A plastic contact block sits in the 14 mm bore of a plug's brass body. Something must keep it there while the fitter works on the open rear, and take 40 N of push from the pins. It isn't meant to come out again.

The bore has a groove 14.8 across and 0.9 wide. Just in front of the groove ends the block's rim, 13.8 outside and 12 inside. The part goes in from the rear, where the bore has a 0.6 mm bevel.

On its way it passes contact tails, which reach a diameter of 10.9, and one upright solder tag. The tag is 0.3 thick and stands out to a radius of 7.25, so it is wider than the bore. Damp and oil get in during service. We use 20,000 a year.

An open ring of round wire does this with no machining of its own. I bend it from 0.8 mm stainless spring wire, which stands the damp.

The groove is 0.4 mm deep, so half the wire sits in it and half stands out over the block's rim. Free, the ring measures 14.8 outside and just fills the groove.

It covers 320 degrees, which leaves a gap of 4.9 mm. To enter the bore, the ring shrinks by 0.8 mm in diameter and the gap closes by 2.5 mm. The remaining 2.4 mm lets the solder tag through, which a closed ring could not pass. Squeezed, the ring is still 12.4 inside and clears the tails.

The wire's strain on the way in is 0.4 x (1/6.6 - 1/7.0) = 0.35%, or about 660 MPa. Spring-hard 301 takes this and opens again in the groove.

The model, in OpenSCAD:

```openscad
// Retaining ring.

$fn = 96;

clip_groove_d = 14.8;
clip_wire = 0.8;
clip_arc = 320;
clip_r = (clip_groove_d - clip_wire) / 2;

module clip() {
    rotate_extrude(angle = clip_arc)
        translate([clip_r, 0])
            circle(d = clip_wire);
}

clip();
```
